A toy aircraft rides in a bay in its controller, and buyers should see it through the cover. Please design that cover. Datum: middle of the bay at deck height, y toward the hinge.

The bay's mouth is 55.8 mm square. Raised pads stand at x ±29.9, and keys begin at y −33.8. The aircraft's highest points reach z 2.3, near the sides.

The hinge axis is at y 31.4, z 0. Steel pins of 1.5 mm diameter project inward to x ±12.9 from humps, 1.7 mm in radius about the axis, that begin at x ±16.85; the notches between reach in to x ±10.5 and 2.2 mm deep. It must swing 132°.

To keep it shut, the deck has slots at y −17.4, 6.2 mm wide, from x ±27 to ±29.8; their outer walls end in an edge at x ±29.7, z −7, and their floors lie at z −9.2. One finger at the front opens it.

In a bag it may take 30 N on its middle. 150,000 a year.

The cover must be clear, take 30 N and have springs that bend each time it opens. Moulded polycarbonate does all three; acrylic would be likely to crack at the catches.

It is a 59.2 mm square tray, 5 mm high, with 1.6 mm walls. The rim stands on the deck all round the bay's mouth. The roof's underside is at z 3.4, 1.1 mm above the aircraft. Under 30 N the 56 mm span sinks by 1.2 mm at most, in the middle, away from the high points at the sides.

Two 4 mm wide lugs carry closed 1.7 mm eyes, so the lid can't be pulled off its pins.

The catches are 4 mm wide strips about 1.3 mm thick. Their barbs reach 0.47 mm under the slots' edges, so they bend at about 1.5 × 1.3 × 0.47/7.4² = 1.7 % strain. A sloped upper face lets them go when an arched lip at the front is lifted.

CAD program (build123d, mm):

```python
"""Lid. About the middle of its rim."""

import math
from build123d import *

ADD = Mode.ADD
CUT = Mode.SUBTRACT
DRAFT = 1.0
PLAY = 0.2
DECK_Z = 33
BAY_Y = 3.4
LID_W, LID_R, LID_H, LID_T = 59.2, 6, 5, 1.6
HINGE_Y = 34.8
LUG_X = 14.7
LUG_W = 4
LUG_R = 1.9
PIN_D = 1.5
CATCH_Y, CATCH_Z, CATCH_W, CATCH_T, CATCH_BARB, CATCH_RAMP = -14, 26, 4, 1.2, 0.45, 0.4


def polar(r, degrees):
    return r * math.cos(math.radians(degrees)), r * math.sin(math.radians(degrees))


def flipped(points, side):
    return points if side > 0 else [(-x, y) for x, y in reversed(points)]


def oblongs(spots, z, w, l, r=0):
    with BuildSketch(Plane.XY.offset(z)) as sketch:
        with Locations(*spots):
            RectangleRounded(w, l, r) if r else Rectangle(w, l)
    return sketch.sketch


def section(points, plane=Plane.XZ):
    with BuildSketch(plane) as sketch:
        Polygon(*points, align=None)
    return sketch.sketch


def pull(sketch, to_z, draft=0.0, mode=ADD):
    """Extrudes a level sketch up or down to a height, narrowing by the draft."""
    z = sketch.vertices()[0].Z
    upward = extrude(sketch, abs(to_z - z), taper=draft, mode=Mode.PRIVATE)
    add(upward if to_z > z else upward.mirror(Plane.XY.offset(z)), mode=mode)


MIDDLE = [(0, 0)]
CATCH_EDGE = LID_W / 2 + 0.2


def finger_arch(solid):
    """The section of the arched lip at the lid's front, or all that lies under its top."""
    with BuildSketch(Plane.XZ.offset(LID_W / 2 - 0.6)) as sketch:
        with BuildLine():
            outer = ThreePointArc((-12, 1.1), (0, 4.1), (12, 1.1))
            Polyline(outer @ 0, (-12, 0), (12, 0), outer @ 1)
        make_face()
        if not solid:
            with Locations((0, -18.6)):
                Circle(21.5, mode=CUT)
    return sketch.sketch


hinge = HINGE_Y - BAY_Y
with BuildPart() as lid:
    pull(oblongs(MIDDLE, 0, LID_W, LID_W, LID_R), LID_H, DRAFT)
    fillet(lid.faces().sort_by(Axis.Z)[-1].edges(), 1.6)
    with BuildPart(mode=CUT) as room:
        pull(oblongs(MIDDLE, 0, LID_W - 2 * LID_T, LID_W - 2 * LID_T, LID_R - LID_T), LID_H - LID_T, DRAFT)
        fillet(room.faces().sort_by(Axis.Z)[-1].edges(), 0.5)
    extrude(finger_arch(False), 2.4)
    for side in (-1, 1):
        # hinge lugs, each with a closed eye
        with BuildSketch(Plane.YZ.offset(side * LUG_X)):
            with Locations((hinge, 0)):
                Circle(LUG_R)
            x, z = polar(LUG_R, 62)
            Polygon((LID_W / 2 - 0.6, 0), (hinge, 0), (hinge + x, z), (LID_W / 2 - 0.6, 3.2), align=None)
            with Locations((hinge, 0)):
                Circle((PIN_D + PLAY) / 2, mode=CUT)
        extrude(amount=LUG_W / 2, both=True)
        # catches that click under the deck, and let go at about 9 N on the lip
        x, z = LID_W / 2, CATCH_Z - DECK_Z
        hook = [(x - CATCH_T - 0.15, 0), (x - CATCH_T - 0.05, z - 1.7), (x, z - 1.7), (CATCH_EDGE + CATCH_BARB - 0.05, z - CATCH_RAMP), (x + 0.08, z), (x, 0)]
        extrude(section(flipped(hook, side), Plane.XZ.offset(BAY_Y - CATCH_Y)), CATCH_W / 2, both=True)

result = lid.part
```
